Felt lines the space between a busway's inner core and its outer shell. At each end, on both sides, this part closes that space so that water and dust cannot reach the felt.

- Thickness: the gap between the core's plate and the shell's side is 22 mm at the back of the section and 24 mm at the front. One part must suit both.
- Height: 162 mm between the steel end blocks.
- Length: 58 mm from the end of the felt to a steel guard. The shell's side covers only the first 17.5 mm; the rest stays open until the joint covers go on.
- It goes in before the shell's side, and sealant joins it to plate and shell.
- The joined run must be IP54.
- Conductors behind the plate run up to 70 K above the room; a fire may last 120 minutes.
- Volume: 4,000 a year.

Part of this block stays outside the shell's side, so it must not soak up water as felt would. Closed-cell silicone sponge keeps water out, stands the warmth of the core, and comes in a fire-stop grade.

One thickness, 25 mm, serves both gaps. It is squeezed by 3 mm at the back and 1 mm at the front, so it touches plate and shell everywhere. The sealant then only has to bridge a closed seam. A 22 mm block would leave 2 mm open at the front.

The height is 163 mm, 1 mm more than the space between the end blocks, for the same reason. The length is 57.5 mm, which fills the space from the felt to within 0.5 mm of the guard.

The space is a plain box, so the block needs no shaping. It is cut from sheet, and 4,000 a year do not call for a mould.

The part in build123d (millimetres):

```python
"""End filler."""

from build123d import *

LENGTH = 2600  # over the bar ends
PLAY = 1  # where a cut piece lies between bends
BAR_H = 150
WRAP_T = 1  # ten layers of mica tape
EDGE_MICA_T = 3
PAD_ROOM = 2
CORE_H = BAR_H + 2 * (WRAP_T + EDGE_MICA_T + PAD_ROOM)
LINING_L = 2200
BLANKET_T = 25
GUARD_L = 142
GUARD_X = LENGTH / 2 - GUARD_L
CORE_L = 2 * GUARD_X - PLAY
length = (CORE_L - LINING_L) / 2
width = BLANKET_T
height = CORE_H + PLAY

with BuildPart() as board:
    Box(length, width, height)

result = board.part
```
